- Middle gear of a two-stage drive in a floor robot: takes 20:1 from a worm and passes 2.5:1 on.
- Datum: its own upright shaft; heights from the top of the lower bearing post, mm.
- Shaft: 2.0 across, knurled, with a 3.0 shoulder facing down at 6.85. It turns with this gear, and drives both brushes through a pulley higher up.
- Worm: acetal, single start, module 0.5, pitch diameter 5, axis 7.5 to the side at height 1.7.
- Output gear: acetal, 30 teeth, module 0.5, 20 degrees, profile shift -0.3, centre 10.5 away, from 3.85 to 6.85.
- The bearing post is 4.4 across and doesn't turn.
- Torque 10.6 N mm at 400 rpm, 42 for a moment at stall. Greased.
- Yearly need: 200,000.

The ratios fix 20 teeth for the worm and 30 / 2.5 = 12 for the pinion. I mould both as one piece, so no joint has to carry the torque between them. Both mates are acetal, so this one is PA6; unlike plastics wear each other less.

A 12-tooth pinion at 20 degrees would be undercut. A profile shift of +0.3 cures that and matches the output gear's -0.3, so the centres stay at 10.5.

The wheel's face is 3 mm, centred on the worm's axis, and starts 0.2 above the post. The pinion fills the 3.65 above it, up to the shoulder. The tooth force on the pinion is 10.6 / 3 = 3.5 N, about 10 MPa at the root, and four times that for a moment at stall.

The bore is 1.92 and runs right through. The wheel is pressed up to the shoulder, which sets its height, and the knurl takes the brushes' share of the torque into the shaft. Root to bore leaves 1.6 mm of wall under the pinion's teeth.

CAD program (CadQuery, mm):

```python
"""Worm wheel. Heights are from the floor under the robot; the top of the lower bearing post, the brief's datum, is at z = 30.15."""

import math
import cadquery as cq

SIDES = (-1, 1)


def polar(r, angle):
    return r * math.cos(math.radians(angle)), r * math.sin(math.radians(angle))


PRESS_D = 1.92
MOTOR_FLAT = 15.1
WELL_TOP_Z = 23
MODULE, PRESSURE, THINNING = 0.5, 20, 0.09
WORM_WHEEL_TEETH = 20
PINION_TEETH = 12
SHIFT = 0.3
TRAY_FLOOR_Z = WELL_TOP_Z + 1.3
SPLIT_Z = TRAY_FLOOR_Z + MOTOR_FLAT / 2
FACE, OUTPUT_Z = 3, 34
WORM_WHEEL_Z, GEAR_TOP_Z = SPLIT_Z - FACE / 2, OUTPUT_Z + FACE


def bore(body, d, z0, lead=0.3):
    """A through hole with a lead-in at z0, its top. Bearings and press fits have no draft."""
    return body.faces(">Z").workplane(origin=(0, 0, z0)).cskHole(d, d + 2 * lead, 90)


def toothed(teeth, flank, z):
    """A gear's outline at z, with a tooth on +x. flank: (radius, half the tooth's angle) at root, base, middle and tip."""
    outline = cq.Workplane("XY", origin=(0, 0, z))
    for k in range(teeth):
        rise, fall = ([polar(r, 360 * k / teeth + s * half) for r, half in flank] for s in SIDES)
        outline = outline.lineTo(*rise[0]) if k else outline.moveTo(*rise[0])
        outline = (
            outline.lineTo(*rise[1])
            .threePointArc(rise[2], rise[3])
            .lineTo(*fall[3])
            .threePointArc(fall[2], fall[1])
            .lineTo(*fall[0])
        )
    return outline.close()


def spur_outline(teeth, z, shift=0):
    angle, pitch_r = math.radians(PRESSURE), MODULE * teeth / 2
    base, root, tip = pitch_r * math.cos(angle), pitch_r + MODULE * (shift - 1.25), pitch_r + MODULE * (shift + 1)
    involute = lambda r: math.tan(math.acos(base / r)) - math.acos(base / r)
    thickness = MODULE * (math.pi / 2 + 2 * shift * math.tan(angle)) - THINNING
    half = lambda r: math.degrees(thickness / (2 * pitch_r) + involute(pitch_r) - involute(max(r, base)))
    start = max(base, root + 0.1)
    return toothed(teeth, [(r, half(r)) for r in (root, start, (start + tip) / 2, tip)], z)


def make_worm_wheel():
    wheel = spur_outline(WORM_WHEEL_TEETH, WORM_WHEEL_Z).extrude(FACE)
    pinion_z = WORM_WHEEL_Z + FACE
    pinion = spur_outline(PINION_TEETH, pinion_z, SHIFT).extrude(GEAR_TOP_Z - pinion_z)
    return bore(wheel.union(pinion), PRESS_D, GEAR_TOP_Z, 0.2)


result = make_worm_wheel()
```
